This is the axle of a robot's elbow. It is fixed in the lower arm's head, and the forearm's housing swings on it. Measure y from the head's middle, positive to the left.

The iron head is 216 mm wide. Its left bore is 62 mm from y = 54 to 108, and its right bore is 61 mm from y = −54 to −108. Between them it is relieved. The axle must sit tight in both and must come out again for repair. It can only enter from the left.

Outside the head, taper roller bearings with 60 mm bores start at y = ±168, with inner rings 28 mm wide. A seal lip for a 70 mm shaft runs between head and left bearing. On the right, a loose 70 mm spacer takes the seal.

The right bearing loads the axle with 39 kN at y = −183, and with 2.5 times that at the drive's peaks. Caps begin at y = ±199. Yearly need: 150.

The axle must press in over about 200 mm without scraping all the way. Stepped lands solve that. The 61.04 mm land passes freely through the left bore, so both lands start to grip only near the end. Each is 0.04 mm tight.

A 70 mm collar from y = 108 to 168 stops on the head's left face. It also spaces the left bearing and gives the seal its running surface. The bearing seats are 60.02 mm. The ends at y = ±194.75 stay just inside the inner rings, so nothing touches the caps.

Each end has an M16 thread, 28 mm deep, for a draw bolt that pulls the axle in or out. The iron round the bores is 150 mm across and squeezes both lands at about 49 MPa, so at a friction of 0.12 they take some 120 kN to move. A class 8.8 bolt holds only 91 kN. The draw bolt must be class 12.9, which holds 152 kN, and the lands are oiled.

The weakest loaded section is the 60 mm diameter at the head's right face: 39 kN × 75 mm = 2.93 kN m, and 2.93 kN m over 21.2 cm³ gives 138 MPa, and 345 MPa at the peaks. Tempered 42CrMo4 bar of this size yields at 650 MPa, so neither load bends it for good. But at the edge of a press fit it endures only about 150 MPa of alternating bending. The steady load stays under that, and the peaks do not: how often they come in the robot's life must be counted before the axle is made.

It is turned on centres, then ground on its seats. Threads with square mouths would give the centres no seat, so each mouth has a 60° countersink, 20 mm wide at the end face, cut before turning. It meets the thread's 14 mm core 5.2 mm down, and leaves 22.8 mm of full thread for the draw bolt.

CAD program (CadQuery, mm):

```python
"""Elbow pin. Its z is the brief's y: z = 0 is the head's middle, and z points to the left."""

import math
import cadquery as cq

PITCH = 2  # ISO 261, M16
DRILL_POINT = 118
TIGHT = 0.02

ELBOW_BEARING_BORE, ELBOW_BEARING_WIDTH = 60, 29.75  # ISO 355 32212
ARM_HEAD_HALF = 108
PIN_LANDS = 62, 61  # the elbow pin's seats, left and right, are stepped so that each land is pressed over its own length only
CONE_Y = 168
ELBOW_SEAL_D = 70


def steps(*lands, edge=0.5):
    """A turned outline from lands (d, z0, z1) that follow each other, with every standing corner chamfered."""
    points = []
    for k, (d, z0, z1) in enumerate(lands):
        r = d / 2
        before = k == 0 or lands[k - 1][0] < d
        after = k == len(lands) - 1 or lands[k + 1][0] < d
        points += [(r - edge, z0), (r, z0 + edge)] if before else [(r, z0)]
        points += [(r, z1 - edge), (r - edge, z1)] if after else [(r, z1)]
    return points


def turned(profile):
    """Revolves corners (radius, z) about the z axis."""
    return cq.Workplane("XZ").polyline(profile).close().revolve(360, (0, 0), (0, 1))


PIN_END = CONE_Y + ELBOW_BEARING_WIDTH - 3
PIN_SEATS = [
    (ELBOW_BEARING_BORE + TIGHT, -PIN_END, 1 - ARM_HEAD_HALF),
    (PIN_LANDS[1] + 2 * TIGHT, 1 - ARM_HEAD_HALF, 54),
    (PIN_LANDS[0] + 2 * TIGHT, 54, ARM_HEAD_HALF),
    (ELBOW_SEAL_D, ARM_HEAD_HALF, CONE_Y),
    (ELBOW_BEARING_BORE + TIGHT, CONE_Y, PIN_END),
]  # its collar stops on the arm's left face
PIN_CENTRE_D = 20  # 60 degree countersinks in the threads' mouths seat the lathe's centres
PIN_CENTRE_TIP = PIN_END - PIN_CENTRE_D / 2 / math.tan(math.radians(30))  # the cones' tips lie within the threaded holes

pin = turned(
    steps(*PIN_SEATS, edge=0.4)
    + [(PIN_CENTRE_D / 2, PIN_END), (0, PIN_CENTRE_TIP), (0, -PIN_CENTRE_TIP), (PIN_CENTRE_D / 2, -PIN_END)]
)

# a draw bolt pulls it in and out
DRAW_D, DRAW_DEPTH = 16, 28
core = (DRAW_D - PITCH) / 2
thread_floor = PIN_END - DRAW_DEPTH
drill_floor = thread_floor - 3 * PITCH
draw_hole = turned([
    (0, PIN_END),
    (DRAW_D / 2, PIN_END),
    (DRAW_D / 2, thread_floor),
    (core, thread_floor),
    (core, drill_floor),
    (0, drill_floor - core / math.tan(math.radians(DRILL_POINT / 2))),
])

result = pin.cut(draw_hole).cut(draw_hole.mirror("XY"))
```
